When a crawler stalls in a sewer, the crew hauls it out by a rope hooked to this part. The pull is 1,000 N straight back. While the crawler is lowered, the hook may also lift with up to 100 N.

Take the middle fixing screw as zero, with x rearward. Three M4 tapped holes lie in a row across the crawler, 15 mm apart, in a flat seat on its cover. The seat is 46 mm wide and can be counted on from x = -7 to +6. A wall may stand at x = -7.

The crawler's tail lies as little as 0.5 mm below the level of the seat and reaches back to x = 51. The hook needs an opening of at least 25 mm, wholly behind the tail. It all lives in sewage. The same part serves two crawlers, 80 a year.

A flat plate does this job, since the seat is already higher than the tail. It is laser-cut from 3 mm stainless 304, which needs no coating in sewage and no bending.

The eye is 28 mm across and centred at x = 70.5, so its opening starts at 56.5, clear of the tail. The plate is 46 mm wide, like the seat, and its end is round, which leaves 9 mm of metal round the eye. Treated as a free ring under 1,000 N, the eye sees 0.32 × 1,000 × 18.5 = 5,900 N mm on 3 × 9² / 6 = 40.5 mm³, or 146 MPa. That is below the yield of 304, about 210 MPa.

A 100 N lift at the far edge of the eye bends the plate most across its three screw holes, where 32.5 mm of width is left: 100 × 84.5 / (32.5 × 3² / 6) = 173 MPa, still below yield. The front edge stops at x = -6, 1 mm short of the wall.

The part in CadQuery (millimetres):

```python
"""Tow plate. The origin lies under its middle screw."""

import cadquery as cq

CLEARANCE = {3: 3.4, 4: 4.5, 5: 5.5}
TOW_W, TOW_T, TOW_EYE_X, TOW_EYE_D, TOW_EDGE, TOW_PITCH = 46, 3, 70.5, 28, 6, 15

plate = (
    cq.Workplane("XY")
    .moveTo(-TOW_EDGE, -TOW_W / 2)
    .lineTo(TOW_EYE_X, -TOW_W / 2)
    .threePointArc((TOW_EYE_X + TOW_W / 2, 0), (TOW_EYE_X, TOW_W / 2))
    .lineTo(-TOW_EDGE, TOW_W / 2)
    .close()
    .extrude(TOW_T)
    .edges("|Z and <X")
    .fillet(1)
    .faces(">Z")
    .workplane(origin=(0, 0, 0))
    .pushPoints([(TOW_EYE_X, 0)])
    .hole(TOW_EYE_D)
    .rarray(1, TOW_PITCH, 1, 3)
    .hole(CLEARANCE[4])
)

result = plate
```
